A cook turns a pasta machine with one loose crank that plugs into any of three identical sockets. Design the crank without its grip.

Each socket is 12 mm in outside diameter, with an 8.2 mm bore 14 mm deep. A slot 3.2 mm wide crosses its mouth, 7 mm deep. The machine's base projects 8 mm beyond the socket's mouth, and the cook's knuckles must clear it.

The grip spins on the crank. It has an 8.2 mm bore with a bearing 54 mm long. In front of that is a recess 13.4 mm wide and 4.5 mm deep; behind it, the grip is hollow and open at the end, about 15 mm wide. The grip must not come off.

The dough takes 3 N m, and the hand should need no more than 40 N. Kitchen air, damp hands. 50,000 a year.

To keep 3 N m under 40 N, the hand needs at least 75 mm of radius. Mine is 92 mm at the near end of the grip's seat and about 88 mm under the middle of the hand, so the force is 34 N.

The crank is one 8 mm rod of bright stainless 430, bent twice at 18 mm radius. Lugs are pinched out of the rod: a pair near the tip, 3 mm thick and 12 mm across, drives the socket's slot, and a second pair stops the grip. The far end is peened to 11 mm once the grip is on. This forming comes last and would crack a plating, hence stainless.

At the driving lugs the section modulus falls from 50 to about 36 mm³. With 40 N acting 110 mm outside the socket, bending there is at most about 40 × 110 / 36 = 120 MPa, with the twist on top. The arm leans outward, which carries the hand well clear of the base.

The part in CadQuery (millimetres):

```python
"""Crank."""

import math

import cadquery as cq

CRANK_D = 8
CRANK_BEND = 18
STUB, ARM, ARM_ANGLE, HANDLE_ANGLE = 31, 69, 74, 81
LUG_T, LUG_L, LUG_SPAN, LUG_AT, DENT_AT = 3, 4, 12, 9.5, 1.6  # lugs, pinched out of the rod at the tip and at the grip
GRIP_RECESS = 4.5
GRIP_BEARING = 54
GRIP_FLOAT = 0.3
PEEN_D, PEEN_T = 11, 1.2  # the rod's end, peened over the grip
HANDLE = GRIP_RECESS + GRIP_BEARING + GRIP_FLOAT + PEEN_T


def polar(length, angle):
    return length * math.cos(math.radians(angle)), length * math.sin(math.radians(angle))


def crank_path():
    path = cq.Workplane("XZ").lineTo(0, STUB)
    heading = 90
    for bend, flat in ((-ARM_ANGLE, ARM), (HANDLE_ANGLE, HANDLE)):
        chord = 2 * CRANK_BEND * math.sin(math.radians(abs(bend) / 2))
        path = path.tangentArcPoint(polar(chord, heading + bend / 2))
        heading += bend
        path = path.line(*polar(flat, heading))
    return path.wire()


def grip_seat(height):
    """The plane at a height above where the last straight of the crank begins."""
    path = crank_path().val()
    along = path.tangentAt(1)
    return cq.Plane(path.endPoint() + along * (height - HANDLE), xDir=(0, 1, 0), normal=along)


def make_crank():
    """One pair of lugs drives the socket; the other stops the grip, over which the end is peened."""
    crank = cq.Workplane("XY").circle(CRANK_D / 2).sweep(crank_path())
    crank = crank.faces("<Z").edges().chamfer(0.5)

    dents = (
        cq.Workplane("XY")
        .rarray(1, 2 * DENT_AT + CRANK_D, 1, 2)
        .box(LUG_SPAN, CRANK_D, LUG_L)
    )
    lugs = cq.Workplane("XY").box(LUG_T, LUG_SPAN, LUG_L).edges("|X").fillet(1)
    for place in (
        cq.Location((0, 0, LUG_AT)),
        grip_seat(GRIP_RECESS - GRIP_FLOAT - LUG_L / 2).location,
    ):
        crank = crank.cut(dents.val().moved(place)).union(lugs.val().moved(place))

    peen = cq.Workplane(grip_seat(HANDLE - PEEN_T)).circle(PEEN_D / 2).extrude(PEEN_T)
    return crank.union(peen)


result = make_crank()
```
